A drone's outrunner motor turns a propeller at up to 4,400 rpm. The shaft ties the rotating bell to the bearings and centres the propeller.

Heights are from the lower face of the bearing stack, upward:

- 0 to 31 mm: two bearings of 12 mm bore, 6 mm wide, with a spacer between their inner rings.
- 31 to 44 mm: the bell, with a 12.00 mm bore. It must sit tight and true.
- 44 to 48 mm: the propeller's hub, with a 15.02 mm centring bore.
- Below 0: a washer and an M5 screw clamp the inner rings and the spacer against the bell.
- The propeller pulls upward with up to 147 N. Torque passes from bell to hub through their own screws.
- The place is damp, with spray mist.

12,000 a year.

One piece has to line up bearings, bell and propeller, so I turn it in one chucking and grind the three seats. 420 stainless steel stands the mist.

The bearing length is 11.99 mm, which slides through the rings. The bell's length is 12.02 mm, a 0.02 mm press fit.

Above the bell stands a head of 15 mm diameter and 4 mm height. It does two jobs: its rim centres the hub with 0.02 mm of play, and its underside holds the bell down. Lift therefore doesn't rely on the press fit; it adds at most 147 / 64 mm² = 2.3 MPa to the pressure that the M5 screw puts on the shoulder. Even with 5 kN from the screw, that makes 5,147 / 64 mm² = 80 MPa, half the yield strength of the bell's die-cast aluminium, about 160 MPa.

The lower end stops 0.5 mm inside the bearing stack. The washer then bears on the inner ring and not on the shaft, so the M5 screw really clamps the stack. Its thread is 11 mm deep.

Right under the head, the bell's seat has a groove 1 mm wide and 0.2 mm deep, in which the grinding wheel runs out. In a plain corner the wheel would leave a radius, and the sharp edge of the bell's bore would ride on it and keep the head from seating. The groove leaves 11.5 mm of press fit.

The model, in FreeCAD:

```python
"""Motor shaft; z = 0 lies 12 mm above the lower face of the bearing stack."""

import math
import FreeCAD as App
import Part
from FreeCAD import Vector

LEAD_IN = 0.6
PITCH = {3: 0.5, 4: 0.7, 5: 0.8, 6: 1.0}  # ISO metric coarse
POST_TOP = 19
POST_FOOT = -12
BEARING_BORE = 12
BELL_TOP = 32
SHAFT_HEAD_D, SHAFT_HEAD_H, SHAFT_PRESS, SHAFT_PLAY = 15, 4, 0.02, 0.01  # the ground head centres the propeller
RELIEF_W, RELIEF_DEPTH = 1, 0.2  # the grinding wheel runs out in a groove under the head, so that the bell seats flat
UP = Vector(0, 0, 1)


def tan(degrees):
    return math.tan(math.radians(degrees))


def spin(points):
    """Revolves (radius, length) points about Z."""
    corners = [Vector(r, 0, z) for r, z in points]
    face = Part.Face(Part.makePolygon(corners + corners[:1]))
    return face.revolve(Vector(0, 0, 0), UP, 360)


def drill(body, at, along, d, depth, thread):
    """A drilled hole with the drill's point; a thread is drawn at its major diameter."""
    core = d - PITCH[d]
    body = body.cut(Part.makeCylinder(core / 2, depth, at, along))
    body = body.cut(Part.makeCylinder(d / 2, thread, at, along))
    return body.cut(Part.makeCone(core / 2, 0, core / 2 / tan(59), at + along * depth, along))


SHAFT_END = POST_FOOT + 0.5  # short of the washer, so that the screw clamps both inner rings and the spacer to the bell
SHAFT_TOP = BELL_TOP + SHAFT_HEAD_H
SHAFT_PROFILE = [
    (BEARING_BORE / 2 - 0.5, SHAFT_END),
    ((BEARING_BORE - SHAFT_PLAY) / 2, SHAFT_END + 0.5),
    ((BEARING_BORE - SHAFT_PLAY) / 2, POST_TOP),
    ((BEARING_BORE + SHAFT_PRESS) / 2, POST_TOP + 0.5),
    ((BEARING_BORE + SHAFT_PRESS) / 2, BELL_TOP - RELIEF_W),
    ((BEARING_BORE + SHAFT_PRESS) / 2 - RELIEF_DEPTH, BELL_TOP - RELIEF_W),
    ((BEARING_BORE + SHAFT_PRESS) / 2 - RELIEF_DEPTH, BELL_TOP),
    (SHAFT_HEAD_D / 2, BELL_TOP),
    (SHAFT_HEAD_D / 2, SHAFT_TOP - LEAD_IN),
    (SHAFT_HEAD_D / 2 - LEAD_IN, SHAFT_TOP),
]

piece = spin([(0, SHAFT_END), *SHAFT_PROFILE, (0, SHAFT_TOP)])
piece = drill(piece, Vector(0, 0, SHAFT_END), UP, 5, 14, 11)

result = piece.removeSplitter()
Part.show(result)
```
